Two V-belts drive a mower's rotor, and a jockey pulley presses on them from inside to keep them tight. The pulley needs a fixed pin to turn on. All distances are in mm from the outer face of the head's side plate.

- Plate: 6 thick, with a slot 11 wide along which the pin is set; an M10 × 25 bolt comes through from behind.
- A jack screw pushes the pin sideways along the slot, 14 out from the plate.
- Two bearings, 20 × 47 × 14, side by side from 56 to 84, pressed on; their inner rings are 28.6 outside.
- A standard shaft circlip, 20 × 1.2, retains them.
- The belts press with 500 N, 71.5 out.
- A cover closes the space at 106.
- Dust and vibration; 150 a year.

With a cover outside, the pin can only be held at the plate, so it is a cantilever on one bolt. What matters is a broad, square foot. I turn it from C45 with a 28 mm body: wide enough to bridge the 11 mm slot well, and just under the inner ring's 28.6 mm, so it shoulders the bearing without touching the seal.

The belts' moment at the plate is 500 × 71.5 = 36 N m. The slot runs the way the belts press, so the foot bears only on the two segments beside it: within the chamfer, 27 mm across, they have 284 mm², a second moment of 9,500 mm⁴ and a reach of 12.3 mm. A tight M10 bolt, at about 27 kN, keeps them closed up to roughly 27,000 × 9,500 / (284 × 12.3) = 73 N m, twice what the belts ask. The thread runs 26 mm deep, and its hole ends inside the thick body, short of the bearing seat.

The jack screw meets the plain 28 mm body. From 56 mm out the seat is ground to 20.01 mm; bending there is only 10 MPa. The circlip groove lies at 84, and the pin ends at 88, well inside the cover.

The model, in CadQuery:

```python
"""Jockey post. Its axis is z, and its foot, on the plate's outer face, lies at z = 414."""

import cadquery as cq

PITCH = {4: 0.7, 5: 0.8, 6: 1, 8: 1.25, 10: 1.5, 12: 1.75}
B6204 = (20, 47, 14)
SHAFT_CLIP = {20: (19, 1.3, 1.2), 30: (28.6, 1.6, 1.5)}  # DIN 471: groove, its width, ring
SEAT_OVER = 0.01
LEAD = 0.5  # lead-in chamfer
END_TAP, END_DRILL = 26, 32  # depth of the thread in a shaft's end, and of its hole
GROOVE_PITCH = 15
GROOVE_EDGE = 10
HEAD_IN = 408
PLATE_T = 6
HEAD_OUT = HEAD_IN + PLATE_T
HEAD_BELT_Y = 478
JOCKEY_POST_D = 28


def steps(*rows):
    """A turned outline from rows (diameter, from z, to z)."""
    return [(d / 2, z) for d, *ends in rows for z in ends]


def end_hole(d, z, way):
    """The tapped hole in a shaft's end at z; way points into the shaft."""
    core = (d - PITCH[d]) / 2
    line = [(0, 0), (d / 2, 0), (d / 2, END_TAP), (core, END_TAP), (core, END_DRILL), (0, END_DRILL + 0.6 * core)]
    return (
        cq.Workplane("XZ")
        .polyline([(r, z + way * depth) for r, depth in line])
        .close()
        .revolve(360, (0, 0), (0, 1))
    )


def clip_land(d, behind, end):
    """Rows of a shaft's seat that takes a circlip at behind, and runs on to end."""
    groove, slot, _ = SHAFT_CLIP[d]
    return [(d + SEAT_OVER, behind), (groove, behind, behind + slot), (d + SEAT_OVER, behind + slot, end)]


PULLEY_RIM = (HEAD_BELT_Y - GROOVE_EDGE, HEAD_BELT_Y + GROOVE_PITCH + GROOVE_EDGE)
JOCKEY_SEAT = PULLEY_RIM[0] + 2
JOCKEY_CLIP = JOCKEY_SEAT + 2 * B6204[2]
foot = HEAD_OUT
end = JOCKEY_CLIP + 4

d = B6204[0]
outside = steps((JOCKEY_POST_D, foot, JOCKEY_SEAT), (d + SEAT_OVER, JOCKEY_SEAT), *clip_land(d, JOCKEY_CLIP, end))
post = (
    cq.Workplane("XZ")
    .polyline([(0, foot), *outside, (0, end)])
    .close()
    .revolve(360, (0, 0), (0, 1))
    .faces("<Z or >Z")
    .edges("%CIRCLE")
    .chamfer(LEAD)
    .cut(end_hole(10, foot, 1))
)

result = post
```
